A wire feeder, about 5 kg with its plugs and cable ends, rides above a robot's elbow, right over a motor. We need its support.

Datum: the middle one of three M8 threads, 28 mm apart in a vertical row on the elbow's side face. x runs forward along the forearm, y outward from the face, z up.

The feeder's foot has four M6 threads, 50 mm apart along it and 16 across. Their centre is at x −21, y −33, z +107, on the support's top surface, which rises forward by 20°. The foot is live, so a 3 mm insulator lies between, and the screws have bushes of 8.8 mm.

The motor's axis is at y −65, z +79. It is 60 mm square back to x +12, then 46 mm round to x −10. Its two plugs leave outward at x +1 and x +27, both at z +79. A second motor, 130 mm square, stands on the elbow's side face from x +19 forward, and a grease plug in that face at x +8, z −50 must stay free.

The feeder's centre of mass is about 130 mm above the top M8 and sees 12 m/s² sideways. Build 500 a year.

The motor blocks any straight post under the feeder, so the support straddles it: a deck above, a leg down to the M8 row, and a short apron on the far side. One 5 mm sheet of S235 gives all three, laser-cut, folded twice at a 6 mm radius and powder coated.

The deck keeps the 20° slope and passes about 4 mm over the motor. The leg's outline is turned by the same angle, so that its three holes stand upright on the elbow. The apron is 40 mm deep, stiffens the deck's free edge and clears the motor by 3 mm.

Sideways, the leg bends most just above the top screw. There, 5 × 12 × 130 = 7,800 N mm acts on a strip at least 60 mm wide, or 250 mm³, which gives 31 MPa.

The deck's four holes are 9 mm, to take the insulating bushes.

The model, in OpenSCAD:

```openscad
/*
Feeder bracket, drawn upside down with its deck level.

x runs forward along the deck, y inward from the leg, and z down from the deck's top surface.
The brief's datum is at (-71.8, -23, 107.3).
*/

$fn = 96;
eps = 0.01;

FEEDER_AT = [-84, 42, 246];
FEEDER_PITCH = 20;

ELBOW_SIDE = 65;
FEEDER_THREADS = [for (z = [8, 36, 64]) [-84, z]];  // (x, z) on the elbow housing's side
FEEDER_THREADS_CLEAR = 9;
FEEDER_SOLE = -87;
FEEDER_FIXING = [for (x = [-80, -30], y = [2, 18]) [x, y]];
FEEDER_FIXING_CLEAR = 9;
FEEDER_PLATE = 5;
SADDLE_BEND = 6;
INSULATOR = 3;
SADDLE_LEG = [-122, -58];
SADDLE_APRON = [-90, 14];
APRON_Y = 69;
APRON_DEPTH = 40;
LEG_Y = FEEDER_AT.y - ELBOW_SIDE + SADDLE_BEND;

root = FEEDER_PLATE + SADDLE_BEND;

function xy(p) = [p.x, p.y];
function unit(v) = v / norm(v);

// Points of one corner: (u, v) stays sharp, (u, v, corner radius) becomes an arc.
function corner(before, here, after) =
    len(here) == 2 ? [here] :
    let (
        p = xy(here),
        r = here[2],
        u = unit(xy(before) - p),
        v = unit(xy(after) - p),
        half = acos(u * v) / 2,
        centre = p + unit(u + v) * r / sin(half),
        start = p + u * r / tan(half) - centre,
        from = atan2(start.y, start.x),
        sweep = sign(cross(v, u)) * (180 - 2 * half),
        n = ceil($fn * abs(sweep) / 360)
    )
    [for (i = [0 : n]) centre + r * [cos(from + sweep * i / n), sin(from + sweep * i / n)]];

// A closed outline through (u, v) or (u, v, corner radius).
function rim(points) =
    let (n = len(points))
    [for (i = [0 : n - 1]) each corner(points[(i + n - 1) % n], points[i], points[(i + 1) % n])];

// (x, z) of a point of the elbow housing's side, in the bracket's frame.
function from_elbow(x, z) =
    let (dx = x - FEEDER_AT.x, dz = z - FEEDER_AT.z)
    [dx * cos(FEEDER_PITCH) + dz * sin(FEEDER_PITCH),
     dx * sin(FEEDER_PITCH) - dz * cos(FEEDER_PITCH) + FEEDER_SOLE - INSULATOR];

// A point of the elbow housing's side, on the bracket's leg.
function on_leg(x, z, radius) =
    let (p = from_elbow(x, z))
    [p.x - SADDLE_LEG[0], p.y, radius];

// floor: anticlockwise
floor_points = [
    [SADDLE_LEG[0], LEG_Y],
    [SADDLE_LEG[1], LEG_Y],
    [SADDLE_APRON[1], -8, 8],
    [SADDLE_APRON[1], APRON_Y],
    [SADDLE_APRON[0], APRON_Y]
];

// flanges: for an edge of the floor, an outline in (along it, height)
apron_points = [
    [0, APRON_DEPTH, 8],
    [SADDLE_APRON[1] - SADDLE_APRON[0], APRON_DEPTH, 8]
];
leg_points = [
    [0, 70, 30],
    on_leg(-100, -6, 6),
    on_leg(-70, -6, 6),
    on_leg(-70, 82, 10),
    [SADDLE_LEG[1] - SADDLE_LEG[0], 48, 10]
];

// A quarter bend, from the floor's edge outward and up to the root of the flange.
module bend(length) {
    n = $fn / 4;
    rotate([0, 90, 0])
        linear_extrude(length)
            polygon([
                for (i = [0 : n]) [-root * sin(90 * i / n), root - root * cos(90 * i / n)],
                for (i = [n : -1 : 0]) [-SADDLE_BEND * sin(90 * i / n), root - SADDLE_BEND * cos(90 * i / n)]
            ]);
}

// A bend and its upright flange, on edge k of the floor.
module flange(k, points) {
    start = xy(floor_points[k]);
    along = xy(floor_points[(k + 1) % len(floor_points)]) - start;
    length = norm(along);
    translate([start.x, start.y, 0])
        rotate([90, 0, atan2(along.y, along.x)]) {
            bend(length);
            translate([0, 0, SADDLE_BEND])
                linear_extrude(FEEDER_PLATE)
                    polygon(rim(concat([[0, root]], points, [[length, root]])));
        }
}

difference() {
    union() {
        linear_extrude(FEEDER_PLATE)
            polygon(rim(floor_points));
        flange(3, apron_points);
        flange(0, leg_points);
    }

    // Clearance holes through the leg
    for (spot = FEEDER_THREADS) {
        p = from_elbow(spot[0], spot[1]);
        translate([p.x, LEG_Y - root - eps, p.y])
            rotate([-90, 0, 0])
                cylinder(d = FEEDER_THREADS_CLEAR, h = FEEDER_PLATE + 2 * eps);
    }

    // Clearance holes through the deck
    for (p = FEEDER_FIXING)
        translate([p.x, p.y, -eps])
            cylinder(d = FEEDER_FIXING_CLEAR, h = FEEDER_PLATE + 2 * eps);
}
```
